This piece closes the top of a rover's body, three a year, in dry dust. From the body's mid-plane (x) and the rocker axis (y, rearward), it lies on 8 mm upright frames with outsides at x ±340, y −304 and 470, tapped M4 at x ±336 (y −220, 0, 220, 446), at y 466 (x 0, ±170, ±310) and at y −300 (x ±170, ±310); 10 mm ribs rise through it at x ±120, y −292 to −162, and a 70 mm mast at (−232, 305), whose foot has four M8 threads on a 100 mm circle at 45° and pushes sideways with 250 N. Tool holders have M5 threads at (−235, −166), (−305, −166), (235, −258) and (305, −258), two cables pass at (±12, −255), two M8 eye bolts near the rear corners lift 450 N each, and boxes up to 492 × 160 mm must come out from above. Under the plate the ribs run on to y 60, and a 70 mm tube crosses the body at y 0, its top 42 mm down. The longest box, 160 mm high and 460 mm long between its ears, lies behind them at x −168 to 324, y 298 to 458, on a floor 254 mm down. The mast stands on that floor too, in a step 104 mm across, and three smaller boxes lie between the tube and the longest one, at y 85 to 195.

Everything here is a hole or slot in one plane, so the deck is a flat 6061-T6 plate, laser cut, with its small threads made in a jig. It measures 683 × 777 mm, 1.5 mm past the frames all round.

Three millimetres gives an M3 thread six turns, enough for the twelve screws of a light hatch. The hatch opening is 384 × 560 mm, centred at (88, 140), and clear of the mast. It leaves a strip of 52 mm beside the frame at x 332. Behind the cross tube only 420 − 35 = 385 mm of its length is free, so the 492 mm box can't rise level. The three smaller boxes behind the tube come out first; then it is slid forward to y 80 to 240, between the ribs' ends at 60 and the mast's step at 253, and tipped out, its end at x 324 first. At 12° that end's upper edge is 476 sin 12° + 160 cos 12° = 255 mm above the floor, level with the plate, and at x −168 + 476 cos 12° − 160 sin 12° = 264, 16 mm inside the opening's edge at 280. At 31° the ear's tip comes level with the plate, 492 sin 31° = 253 mm up, at x −168 + 492 cos 31° = 254. The box then takes up 160 / sin 31° = 311 mm of the opening's 384, and is drawn out endways. The top of its lower end has by now swung back to x −168 + 16 cos 31° − 160 sin 31° = −237, past the mast's side at −197, so it can't be tipped where it lies, beside the mast.

The rib slots are 10.6 × 131 mm, so the plate drops over ribs already in place. They start at y −292.5, 0.5 mm ahead of the ribs: run out to the front edge, each would leave a hole of 10.6 × 4 mm into the body, from the front frame's inside at y −296 to the rib at −292, which would let dust in. The gaps that remain, 0.3 mm beside the ribs and 0.5 mm at their ends, must be filled with silicone sealant once the plate is on, and wiped flush before the arm's bracket is screwed to the ribs' fronts. The model still lacks this sealant. The mast gets a 71 mm hole and four 9 mm holes. I put the eye bolts at (±310, 446), 22 mm from the side frames and 16 mm from the rear one, where the plate hardly bends. The cable holes are 16 mm, for grommets.

The part in FreeCAD (millimetres):

```python
"""Deck."""

import math

import FreeCAD as App
import Part
from FreeCAD import Vector

CLEAR = {3: 3.4, 4: 4.5, 5: 5.5, 6: 6.6, 8: 9, 10: 11}  # clearance holes
BODY_W, BODY_FRONT, BODY_REAR = 680, -304, 470
DECK_T = 3
OVERHANG = 1.5
FRAME_T = 8
END_SCREWS_X = (-310, -170, 0, 170, 310)
SIDE_SCREWS_Y = (-220, 0, 220, 446)
RIB_X = 120
RIB_T = 10
GUSSET_FOOT = 130
BRACKET_T = 12
EYES = ((-310, 446), (310, 446))
DECK_PORTS, GROMMET_D = ((-12, -255), (12, -255)), 16
HATCH_AT = (88, 140)
HATCH_SIZE = (384, 560)
HATCH_LAP = 13
MAST_X = -232
MAST_Y = 305
MAST_D = 70
FOOT_PCD = 100
FULL_HOLDER, EMPTY_HOLDER = (-335, -170, 962), (398, -262, 995)
HOLDER_T = 8
HOLDER_SCREWS_X = (235, 305)


def circle_of(x, y, pcd, count, start=0):
    """Places on a bolt circle."""
    angles = [math.radians(start + k * 360 / count) for k in range(count)]
    return [(x + pcd / 2 * math.cos(a), y + pcd / 2 * math.sin(a)) for a in angles]


def holes(places, d):
    return [Part.makeCylinder(d / 2, DECK_T + 2, Vector(x, y, -1)) for x, y in places]


RIM_SCREWS = [(x, y) for x in END_SCREWS_X for y in (BODY_FRONT + FRAME_T / 2, BODY_REAR - FRAME_T / 2) if x or y > 0] + \
             [(s * (BODY_W - FRAME_T) / 2, y) for s in (-1, 1) for y in SIDE_SCREWS_Y]
HOLDER_SCREWS = [(s * x, holder[1] + HOLDER_T / 2) for s, holder in ((-1, FULL_HOLDER), (1, EMPTY_HOLDER)) for x in HOLDER_SCREWS_X]
HATCH_SCREWS = [(HATCH_AT[0] + i * (HATCH_SIZE[0] + HATCH_LAP) / 2, HATCH_AT[1] + j * (HATCH_SIZE[1] + HATCH_LAP) / 4)
                for i in (-1, 0, 1) for j in range(-2, 3) if i or abs(j) == 2]

deck = Part.makeBox(BODY_W + 2 * OVERHANG, BODY_REAR - BODY_FRONT + 2 * OVERHANG, DECK_T,
                    Vector(-BODY_W / 2 - OVERHANG, BODY_FRONT - OVERHANG, 0))

cutters = []
for s in (-1, 1):  # slots for the ribs, closed in front against dust; silicone fills the gaps
    cutters.append(Part.makeBox(RIB_T + 0.6, GUSSET_FOOT + 1, DECK_T + 2,
                                Vector(s * RIB_X - (RIB_T + 0.6) / 2, BODY_FRONT + BRACKET_T - 0.5, -1)))

mast = circle_of(MAST_X, MAST_Y, FOOT_PCD, 4, 45)
for points, d in ((RIM_SCREWS, CLEAR[4]), (HOLDER_SCREWS, CLEAR[5]), (mast + list(EYES), CLEAR[8]), ([(MAST_X, MAST_Y)], MAST_D + 1), (DECK_PORTS, GROMMET_D)):
    cutters += holes(points, d)

hatch = Part.makeBox(HATCH_SIZE[0], HATCH_SIZE[1], DECK_T + 2,
                     Vector(HATCH_AT[0] - HATCH_SIZE[0] / 2, HATCH_AT[1] - HATCH_SIZE[1] / 2, -1))
cutters.append(hatch.makeFillet(15, [e for e in hatch.Edges if e.BoundBox.ZLength > DECK_T]))
cutters += holes(HATCH_SCREWS, 3)

result = deck.cut(cutters)
Part.show(result)
```
